The front end of a small brushless motor carries the rotor's front bearing and the motor's mounting. Take the mounting plane as datum. Ahead of it, the adapter has a recess 10 mm across and 1.8 mm deep, and three M2 screws on a 15 mm circle that reach 2 mm into the motor.

Behind it, the stainless steel motor tube begins at 1 mm, 22 mm outside and 20 mm in the bore. The bearing, 3 × 7 × 3 mm, has its front face at 1 mm and is pushed forward with 5 N; the 2.98 mm shaft runs through. The winding begins at 5.5 mm. Up to 0.18 Nm of reversing torque passes to the screws. The air holds some oil mist, and 2,000 are wanted each year.

What matters is that bearing, tube and mounting boss share one axis. Spigot and bearing seat are therefore turned in one chucking, and the boss in a second. The steel is 304 stainless, which can be laser welded to a stainless tube and needs no paint.

The spigot is 19.97 mm across and 3.5 mm long, behind a 1 mm rim that closes flush with the tube. It ends 1 mm short of the winding. The bearing seat is 7.02 mm, for bonding. A lip bored 5.8 mm stops the outer ring and stays clear of the inner one.

The boss is 9.97 mm and 1.5 mm high, so it centres without bottoming. The three M2 holes are blind, 2.8 mm deep with 1.7 mm of steel below, so no chip or screw gets into the motor. At 0.18 Nm each screw sees 180 / 7.5 / 3 = 8 N.

The model, in build123d:

```python
"""Front shield."""

from build123d import *

BODY_D = 22
FRONT_RIM = 1  # what shows of this shield in front of the tube
M2 = 2
SEAM, EDGE, LEAD_IN = 0.15, 0.2, 0.3  # chamfers
SLIP = 0.02
PILOT_PLAY = 0.03
MOTOR_PCD = 15
MOTOR_SCREWS = 3
MOTOR_TAPPED = 2.8
TUBE_FRONT_BORE = 20
MOTOR_PILOT_D, MOTOR_PILOT_L, FRONT_SHIELD_L = 10, 1.5, 4.5
MOTOR_BEARING_D = 7
LIP_D = 5.8


def contour(outside, inside):
    """Outside and inside of a turned piece as (diameter, z), front to rear. A third number chamfers that corner."""
    loop = [*outside, *reversed(inside)]
    corners = []
    for k, (d, z, *chamfer_by) in enumerate(loop):
        if not chamfer_by:
            corners.append([(d, z)])
            continue
        ways = [Vector((other[0] - d) / 2, other[1] - z).normalized() * chamfer_by[0] for other in (loop[k - 1], loop[(k + 1) % len(loop)])]
        corners.append([(d + 2 * way.X, z + way.Y) for way in ways])
    return sum(corners[:len(outside)], []), sum(corners[len(outside):], [])[::-1]


def half_section(shape):
    outside, inside = shape
    with BuildSketch(Plane.XZ) as section:
        Polygon(*[(d / 2, z) for d, z in [*reversed(outside), *inside]], align=None)
    return section.sketch


FRONT_SHIELD = contour(
    [(MOTOR_PILOT_D - PILOT_PLAY, MOTOR_PILOT_L, LEAD_IN), (MOTOR_PILOT_D - PILOT_PLAY, 0), (BODY_D, 0, SEAM), (BODY_D, -FRONT_RIM, SEAM),
     (TUBE_FRONT_BORE - PILOT_PLAY, -FRONT_RIM), (TUBE_FRONT_BORE - PILOT_PLAY, -FRONT_SHIELD_L, LEAD_IN)],
    [(LIP_D, MOTOR_PILOT_L, EDGE), (LIP_D, -FRONT_RIM), (MOTOR_BEARING_D + SLIP, -FRONT_RIM), (MOTOR_BEARING_D + SLIP, -FRONT_SHIELD_L, LEAD_IN)])

with BuildPart() as shield:
    revolve(half_section(FRONT_SHIELD), Axis.Z)
    with PolarLocations(MOTOR_PCD / 2, MOTOR_SCREWS):
        Hole(M2 / 2, MOTOR_TAPPED)

result = shield.part
```
